A tether winch hangs in a round steel frame, and this tray carries its electrical units. Take the frame's axis as datum, x toward the tray. The tray lies on a beam from x 100 to 200 and on a ring whose inner radius is 900 mm, and it is welded to both. Gussets on the ring reach in to a radius of 945 mm. A 110 kg junction box has M10 screws at x 570 and 810, y ±220. A 30 kg electronics housing has M10 screws at x 205 and 455, y ±170. An M8 earth screw sits at (520, -300). Sea water and deck handling; 12 a year.

Steel suits the frame that it is welded to, and the whole frame is galvanised and painted together. I laser-cut the tray from 12 mm S355, which gives the M10 threads eight turns, so the units bolt down without nuts below.

It is 800 mm wide. Its inner edge lies 70 mm over the beam. Its outer edge follows a 935 mm radius, so it rests on 35 mm of the ring and stays 10 mm clear of the gussets. These two laps cover 560 cm² on the beam and about 290 cm² on the ring; welded shut all round, they can burst in the zinc bath. I therefore leave gaps of 50 mm in their seams, which are closed with sealant after galvanising. The ring's seam has one at the middle of the tray's outer edge. The beam's has one under each M10 hole at x 205: the hole's edge is level with the beam's side, so a weld there would run into the thread.

Two windows under the units take off nearly 10 kg. The larger leaves 440 mm of plate beside the junction box, at the worst section. Over the 700 mm span both units, taken as point loads, bend it there with at most 170 N·m, or 16 MPa, so rough handling on deck is covered. The threads are drilled and tapped in a jig, and tapped again after galvanising to clear out the zinc.

The part in build123d (millimetres):

```python
"""Aft tray."""

import math
from collections import namedtuple
from itertools import groupby
from build123d import *

Z = Vector(0, 0, 1)
UP = (Align.CENTER, Align.CENTER, Align.MIN)
SIDES = (1, -1)
PITCH = {3: 0.5, 5: 0.8, 6: 1, 8: 1.25, 10: 1.5, 12: 1.75, 16: 2, 20: 2.5}  # ISO 261 coarse
Bore = namedtuple("Bore", "at along d depth pitch blind sink", defaults=(0, False, 0))


def tapped(point, along, d, depth, blind=False, pitch=None):
    return Bore(Vector(point), along, d, depth, pitch or PITCH[d], blind)


def taps(points, d, top, depth=None):
    """Tapped holes down from the face at z = top: through to z = 0, or blind to depth."""
    return [tapped((x, y, top), -Z, d, depth or top, bool(depth)) for x, y in points]


def polar(radius, angle):
    return radius * math.cos(math.radians(angle)), radius * math.sin(math.radians(angle))


def corners(x, y):
    return [(x, y), (-x, y), (-x, -y), (x, -y)]


def moved(points, x, y, angle=0):
    c, s = polar(1, angle)
    return [(x + u * c - v * s, y + u * s + v * c) for u, v in points]


POD_L = 480
SADDLE_BOLT = 125
SADDLE_ZS = (70, POD_L - 70)
UNIT_FEET = {"Transformer": corners(280, 150), "Reservoir": corners(60, 155), "Valve pack": corners(215, 70), "Compensator": [(0, 88), (0, -88)], "Filter": [(0, 75), (0, -75)],
             "Doppler log": corners(45, 95), "Tether grip": [(0, 58), (0, -58)], "Lamp": [(0, 58), (0, -58)], "Camera": [(0, 58), (0, -58)], "Flasher": [(58, 0), (-58, 0)],
             "Oil tank": corners(230, 110), "Junction box": corners(120, 220), "Sensor box": [(0, 82), (0, -82)], "Large compensator": [(0, 115), (0, -115)]}
UNIT_SCREW = {name: 8 if name in ("Lamp", "Camera", "Sensor box") else 10 for name in UNIT_FEET}
TRAY_EARTH = (520, -300)
TRAY_T, TRAY_X, TRAY_HALF, TRAY_R = 12, 130, 400, 935  # thickness, inner edge, half the width, radius of the outer edge
AFT_TRAY_UNITS = [("Junction box", 690, 0, 0)]
TRAY_POD = (330, -POD_L / 2)


def windows(places, radius=30):
    """Cuts rounded windows (x, y, length, width) in the open sketch."""
    for x, y, length, width in places:
        with Locations((x, y)):
            RectangleRounded(length, width, radius, mode=Mode.SUBTRACT)


def drill(bores):
    """Drills, taps and countersinks the open part."""
    for size, alike in groupby(bores, lambda bore: bore[2:]):
        d, depth, pitch, blind, sink = size
        with Locations(*[Plane(bore.at, z_dir=bore.along) for bore in alike]):
            Cylinder(d / 2, depth, align=UP, mode=Mode.SUBTRACT)
            if blind and pitch:
                Cylinder((d - pitch) / 2, depth + 2 * pitch, align=UP, mode=Mode.SUBTRACT)
            if sink:
                Cone(sink / 2, 0, sink / 2, align=UP, mode=Mode.SUBTRACT)


def foot_taps(units, thickness):
    """The tapped holes for bought units (name, x, y, heading) in a plate."""
    return [bore for name, x, y, heading in units for bore in taps(moved(UNIT_FEET[name], x, y, heading), UNIT_SCREW[name], thickness)]


def saddle_bolts(x, y, heading):
    return moved([(z, s * SADDLE_BOLT) for z in SADDLE_ZS for s in SIDES], x, y, heading)


AFT_TRAY_HOLES = foot_taps(AFT_TRAY_UNITS, TRAY_T) + taps(saddle_bolts(*TRAY_POD, 90), 10, TRAY_T) + taps([TRAY_EARTH], 8, TRAY_T)
openings = [(690, 0, 180, 360), (330, 0, 160, 240)]
bores = AFT_TRAY_HOLES

# Its seams keep gaps of 50 to vent the laps in the zinc bath: under both M10 holes at x 205, and at the middle of the outer edge.
with BuildPart() as plate:
    with BuildSketch():
        Circle(TRAY_R)
        with Locations((TRAY_X, 0)):
            Rectangle(TRAY_R, 2 * TRAY_HALF, align=(Align.MIN, Align.CENTER), mode=Mode.INTERSECT)
        windows(openings)
    extrude(amount=TRAY_T)
    drill(bores)

result = plate.part
```
